- The half of a turning face drum that carries the eyes and the pivots.
- Datum: the drum's axis, at the robot's middle; y aft, z up, with the first expression in front.
- Four eyes, 14 across, with 5 mm stems 3 long: two facing forward and two facing down, each pair at x ±16.
- Bearings for 4.4 mm journals: 4.6 holes from x ±27.8 to ±30.9, and another from x -31.2 to -33.0.
- A gear presses on the right journal from x -33.5 to -45.1 and needs a flat on the journal's front, 1.6 from the axis.
- The rear half joins at y 0, with 2.6 mm pegs at x ±6, z 2, reaching 4.5 in. Its edge is notched for what reaches past the seam: 8.3 wide and 4.15 deep at the lower eyes, 4.7 wide and 2.35 deep at the journals. It should come off again.
- The drum turns about 110 degrees inside a radius of 13.2.
- A thumb may push the gear with 10 N.
- 60,000 a year, indoors.

Both journals belong to this half, because split ones would gape at the seam. The mould parts on the seam, through the middle of the journals, so they come out round without slides. ABS takes the press fits and gives a clean visible face.

The body is a 55 mm oblong with 1.5 mm walls and 6 mm corners. Its farthest corner stands 12.5 mm from the axis, inside the 13.2 allowed. The front eyes sit on round seats, the lower ones on square seats that reach past the seam, since an eye is wider than the room in front of it. Stem holes are 0.09 mm tight. Side pins form the lower two.

The right journal runs out to x -45.1 and is flattened for the gear. 10 N there, 10 mm beyond the last bearing, bends it with about 15 MPa. Two hexagonal sockets take the rear half's pegs, and two notches in the top edge let a blade prise it off.

The part in CadQuery (millimetres):

```python
"""Drum front. Built about the drum's axis. The cheerful eyes sit in front and the puzzled ones underneath."""

from math import cos, radians
import cadquery as cq

SIDES = (1, -1)  # left, right
DRAFT, BOSS_DRAFT = 0.6, 1.2
TIGHT, SNUG = 0.09, 0.065  # press fits, on the diameter; the second in thin bosses
PEG_D = 2.6
BOSS_D = 4.8
CASE_WALL = 1.8
JOURNAL_D = 4.4
FLAT = 0.6
DRUM_X = 27.5
DRUM_FLAT = 8.9
DRUM_TOP = 11.8
DRUM_PEGS = [(-6, 2), (6, 2)]
EYE_X = 16
EYE_D = 14
EYE_STEM = 5
VISOR_TABS = [(5.4, 1, 4.6), (-5.4, 1, 4.6), (0, -1, 7)]  # x, top or bottom, width
STAND_X = 30.9
GUARD_X = -31.2
FACE_GEAR_X = -41.6
FACE_GEAR_W = 3.5

EYES = [(s * EYE_X, 0) for s in SIDES]


def at_y(y, z=0):
    """A workplane across y. Its x and y run along x and z, and it extrudes towards -y."""
    return cq.Workplane("XZ", origin=(0, y, z))


def drum_body(depth, corner, inset=0):
    """Half of the drum, from its seam at y = 0."""
    return (
        at_y(0, (DRUM_TOP - DRUM_FLAT) / 2)
        .slot2D(2 * (DRUM_X - inset), DRUM_TOP + DRUM_FLAT - 2 * inset)
        .extrude(depth - inset, taper=DRAFT)
        .faces("<Y")
        .edges()
        .fillet(corner - inset)
    )


drum = drum_body(DRUM_FLAT, 6)
drum = drum.union(at_y(-3).pushPoints(EYES).circle((EYE_D + 0.4) / 2).extrude(DRUM_FLAT - 3, taper=DRAFT))
drum = drum.cut(drum_body(DRUM_FLAT, 6, 1.5))

# stems of the front eyes
drum = drum.union(
    at_y(-DRUM_FLAT + 1.5).pushPoints(EYES).circle((EYE_STEM + 2.6) / 2).extrude(-1.5, taper=DRAFT)
)
drum = drum.cut(at_y(0).pushPoints(EYES).circle((EYE_STEM - TIGHT) / 2).extrude(DRUM_FLAT))

# seat of a lower eye, which reaches over the seam
drum = drum.union(
    at_y(0, -DRUM_FLAT + 1.7 / 2).pushPoints(EYES).rect(8, 1.7).extrude(4, both=True, taper=DRAFT)
)
drum = drum.union(
    at_y(-5.9, -DRUM_FLAT + 1.95).pushPoints(EYES).rect(8, 1.1).extrude(-9.9, taper=DRAFT)
)
drum = drum.cut(
    cq.Workplane("XY", origin=(0, 0, -DRUM_FLAT - 1))
    .pushPoints(EYES)
    .circle((EYE_STEM - TIGHT) / 2)
    .extrude(3.5)
)

# notches to prise it open
drum = drum.cut(
    at_y(0, DRUM_TOP - 0.5)
    .pushPoints([(s * VISOR_TABS[0][0], 0) for s in SIDES])
    .rect(5.2, 3)
    .extrude(1, taper=DRAFT)
)

# journals, with their lead-in
for root, tip, end in ((DRUM_X - 1.2, STAND_X, ">X"), (-DRUM_X + 1.2, FACE_GEAR_X - FACE_GEAR_W, "<X")):
    drum = drum.union(
        cq.Workplane("YZ", origin=(root, 0, 0))
        .circle(JOURNAL_D / 2)
        .extrude(tip - root)
        .faces(end)
        .edges()
        .chamfer(0.3)
    )

# flat for the face gear
flat_start, flat_end = FACE_GEAR_X - 5, GUARD_X - CASE_WALL - 0.2
drum = drum.cut(
    cq.Workplane("XY")
    .box(flat_end - flat_start, FLAT + JOURNAL_D / 2, 6, centered=(False, False, True))
    .translate((flat_start, -JOURNAL_D, 0))
)

# bosses with hexagon holes for a press fit; the flats crush on a round peg, so the boss does not crack
drum = drum.union(
    at_y(-DRUM_FLAT + 1)
    .pushPoints(DRUM_PEGS)
    .circle((BOSS_D + 0.8) / 2)
    .extrude(-(DRUM_FLAT - 1), taper=BOSS_DRAFT)
)
drum = drum.cut(at_y(0).pushPoints(DRUM_PEGS).polygon(6, (PEG_D - SNUG) / cos(radians(30))).extrude(4.7))
drum = drum.cut(at_y(0).pushPoints(DRUM_PEGS).circle((PEG_D + 0.8) / 2).extrude(1.3, taper=20))

result = drum
```
